This part closes the rear of a servo motor's housing and carries the shaft's rear bearing, a 6202 (35 x 11) loaded with 105 N across and 60 N by a wave washer 1.7 mm high behind it. Measure from the housing's rear face, forward positive: the bearing's front face is at +9, and between radii 22.5 and 36 the winding's board leaves room only up to +5. The housing is 80 square with 14 mm corner cuts, bored 75 K7, with M4 threads at (21.5, 35.5) and every 90 degrees. Behind, a cap with a 68 mm bore 6.3 deep seats at -8 and is screwed by M4 at (-22.3, 35.5), likewise repeated. At -11 and radius 26 sit an encoder's spring ears (90 and 270 degrees), an earth lug (150) and a socket (15), each on an M3 screw. The 12 mm shaft runs through, and phase wires through an 8 mm grommet hole at (-25.5, 0). Coolant must stay out; 20,000 a year.

Three round fits must share one axis, and the rest is shape, so I die-cast it in A380 and turn only the fits. The register is 74.98 mm across and 4 long, with a groove for a 1 mm O-ring. The cap's pilot is 67.94 mm, with a groove for a 1.5 mm ring. The bearing seat is bored 35.02, so the outer ring can slide under the wave washer, whose seat lies at -3.7.

The plate is 8 mm thick at the screws, but between the bearing's boss and the register it is cored to a 3.5 mm web, which keeps the walls even and leaves the phase wires room to reach their hole. The housing screws sit in counterbores 4.4 deep, so their 4 mm heads lie under the cap. Four cast bosses stand 3 mm off the rear face. They are spot-faced and left bare of paint, which gives the earth lug clean metal and the encoder's ears a level seat.

The part in build123d (millimetres):

```python
"""Rear shield."""

import math
from build123d import *

FRAME = 80
FLANGE_T = 8
TIE = (21.5, 35.5)  # one of the four M4 screws at each end of the housing
STOCK = 0.5  # left on the castings for turning
CAST_DRAFT = 1.5
ROOT_R = 0.5  # at turned shoulders
REAR_BEARING = (15, 35, 11)  # 6202
REAR_BEARING_Z = -135
WAVE = (29, 34.6, 0.4, 1.7)  # bore, outside, sheet, working height
REGISTER_L = 4
REGISTER_PLAY = 0.02
JOINT_GROOVE = (1.3, 1.3, 0.78)  # from the face, width, depth under the bore
HOUSING_L = 136
RELIEF = (26, 30.4)  # the corners are cut away for the mounting bolts
SHIELD_T = 8
SHIELD_Z = -FLANGE_T - HOUSING_L
SHIELD_WEB = 3.5
SHIELD_HOLE_D = 18
TIE_BORE = (7.5, 4.4)  # counterbore
CAP_PILOT = (68, 5.5)
O_RING = (65.6, 1.5)  # on its groove's floor
O_GROOVE = (1.6, 2.1)  # from the face, width
BOSS_CIRCLE_R = 26
BOSS_H = 3
TETHER_ANGLES = (90, 270)
EARTH_ANGLE = 150
PHASE_PLUG_ANGLE = 15
WIRE_HOLE = (-25.5, 8)  # x, diameter
CAP_SCREW = (-22.3, TIE[1])
STATOR_D = 75
BASE = (Align.CENTER, Align.CENTER, Align.MIN)
HANGING = (Align.CENTER, Align.CENTER, Align.MAX)


def polar(r, angle):
    return r * math.cos(math.radians(angle)), r * math.sin(math.radians(angle))


def turned_by(point, angle):
    c, s = polar(1, angle)
    return point[0] * c - point[1] * s, point[0] * s + point[1] * c


def pinwheel(point):
    return [turned_by(point, 90 * k) for k in range(4)]


def corners(points):
    """Each corner of a polygon as its point or, where a third number rounds it, as the start, middle and end of that arc."""
    for before, (x, y, *radius), after in zip([points[-1], *points], points, [*points[1:], points[0]]):
        here = Vector(x, y)
        if not radius:
            yield (here,)
            continue
        back, ahead = (Vector(before[:2]) - here).normalized(), (Vector(after[:2]) - here).normalized()
        half = math.acos(back.dot(ahead)) / 2
        leg = radius[0] / math.tan(half)
        yield here + back * leg, here + (back + ahead).normalized() * radius[0] * (1 / math.sin(half) - 1), here + ahead * leg


def outline(points, plane=Plane.XY):
    """A sketch of that polygon."""
    ends = list(corners(points))
    edges = [Edge.make_three_point_arc(*end) for end in ends if len(end) > 1]
    edges += [Edge.make_line(a[-1], b[0]) for a, b in zip(ends, [*ends[1:], ends[0]]) if (a[-1] - b[0]).length > 1e-6]
    with BuildSketch(plane) as sketch:
        add(Face(Wire(edges)))
    return sketch.sketch


def half_section(points):
    return outline(points, Plane.XZ)


def relieved_square(size, r=0.8):
    half, (wall, foot) = size / 2, RELIEF
    corner = [(half, wall), (foot, wall), (wall, foot), (wall, half)]
    return [(*turned_by(p, 90 * k), r) for k in range(4) for p in corner]


def joint_groove(bore, face, way):
    """The O-ring's groove in a register: the radius of its floor, and z of its two flanks."""
    start, width, depth = JOINT_GROOVE
    return bore / 2 - depth, face + way * start, face + way * (start + width)


def groove_section(floor, z0, z1):
    return half_section([(floor, z0), (floor + 2, z0), (floor + 2, z1), (floor, z1)])


REAR_GROOVE = joint_groove(STATOR_D, 0, 1)
CAP_GROOVE = (O_RING[0] / 2, -SHIELD_T - O_GROOVE[0], -SHIELD_T - sum(O_GROOVE))
SHIELD_BOSSES = [polar(BOSS_CIRCLE_R, a) for a in (*TETHER_ANGLES, EARTH_ANGLE, PHASE_PLUG_ANGLE)]
SHIELD_BOSS_END = REAR_BEARING_Z - SHIELD_Z + 0.5
WAVE_SEAT = REAR_BEARING_Z - SHIELD_Z - REAR_BEARING[2] - WAVE[3]


def shield_casting():
    back, web = -SHIELD_T - STOCK, SHIELD_WEB - SHIELD_T
    register_r, pilot_r, pilot_end, seat_r = STATOR_D / 2 + STOCK, CAP_PILOT[0] / 2 + STOCK, -SHIELD_T - CAP_PILOT[1], REAR_BEARING[1] / 2
    with BuildPart() as casting:
        extrude(outline(relieved_square(FRAME), Plane.XY.offset(back)), amount=SHIELD_T + 2 * STOCK, taper=CAST_DRAFT)
        # register and bearing boss toward the stator
        revolve(half_section([(0, 0), (register_r + 0.1, 0), (register_r - 0.1, REGISTER_L), (0, REGISTER_L)]), Axis.Z)
        revolve(half_section([(seat_r + 3.8, REGISTER_L), (seat_r + 4.2, web, 1.5), (34, web, 1.5), (34.6, REGISTER_L)]), Axis.Z, mode=Mode.SUBTRACT)
        revolve(half_section([(0, REGISTER_L), (seat_r + 3.8, REGISTER_L), (seat_r + 3.5, SHIELD_BOSS_END), (0, SHIELD_BOSS_END)]), Axis.Z)
        # pilot for the cap, and bosses for the encoder's tether, the earth lug and the phase socket
        revolve(half_section([(0, back), (pilot_r + 0.1, back), (pilot_r - 0.1, pilot_end), (0, pilot_end)]), Axis.Z)
        revolve(half_section([(0, -SHIELD_T), (30.4, -SHIELD_T, 0.8), (30.9, pilot_end), (0, pilot_end)]), Axis.Z, mode=Mode.SUBTRACT)
        with Locations(*[(x, y, -SHIELD_T) for x, y in SHIELD_BOSSES]):
            Cone(3.2, 3.5, BOSS_H + STOCK, align=HANGING)
        revolve(half_section([(0, SHIELD_BOSS_END), (seat_r - 0.25, SHIELD_BOSS_END), (seat_r - 0.8, WAVE_SEAT + STOCK), (13.5, WAVE_SEAT + STOCK), (13.3, WAVE_SEAT - 0.8),
                              (SHIELD_HOLE_D / 2 + 0.3, WAVE_SEAT - 0.8), (SHIELD_HOLE_D / 2, -SHIELD_T), (0, -SHIELD_T)]), Axis.Z, mode=Mode.SUBTRACT)
    return casting.part


def shield_profiles():
    register, seat = (STATOR_D - REGISTER_PLAY) / 2, REAR_BEARING[1] / 2 + 0.01
    pilot, end = CAP_PILOT[0] / 2 - 0.03, -SHIELD_T - CAP_PILOT[1]
    return {
        "register": [(register - 0.5, REGISTER_L), (register, REGISTER_L - 0.5), (register, 0, ROOT_R), (50, 0)],
        "bearing": [(seat + 0.5, SHIELD_BOSS_END), (seat, SHIELD_BOSS_END - 0.5), (seat, WAVE_SEAT, 0.3), (12.5, WAVE_SEAT)],
        "pilot": [(pilot - 0.5, end), (pilot, end + 0.9), (pilot, -SHIELD_T, ROOT_R), (50, -SHIELD_T)],
    }


lines = shield_profiles()
with BuildPart() as shield:
    add(shield_casting())
    for name in ("register", "pilot"):
        revolve(half_section([*lines[name], (50, lines[name][0][1])]), Axis.Z, mode=Mode.SUBTRACT)
    revolve(half_section([*lines["bearing"], (12.5, SHIELD_BOSS_END)]), Axis.Z, mode=Mode.SUBTRACT)
    for groove in (REAR_GROOVE, CAP_GROOVE):
        revolve(groove_section(*groove), Axis.Z, mode=Mode.SUBTRACT)
    with Locations(*[(x, y, -SHIELD_T) for x, y in pinwheel(TIE)]):
        Cylinder(TIE_BORE[0] / 2, TIE_BORE[1], align=BASE, mode=Mode.SUBTRACT)
        Hole(2.25)
    with Locations(*pinwheel(CAP_SCREW)):
        Hole(2)
    with Locations(*[(x, y, -SHIELD_T - BOSS_H) for x, y in SHIELD_BOSSES]):  # spot-faced, and left bare of paint
        Cylinder(TIE_BORE[0] / 2, 2 * STOCK, align=HANGING, mode=Mode.SUBTRACT)
        Hole(1.5)
    with Locations((WIRE_HOLE[0], 0)):
        Hole(WIRE_HOLE[1] / 2)

result = shield.part
```
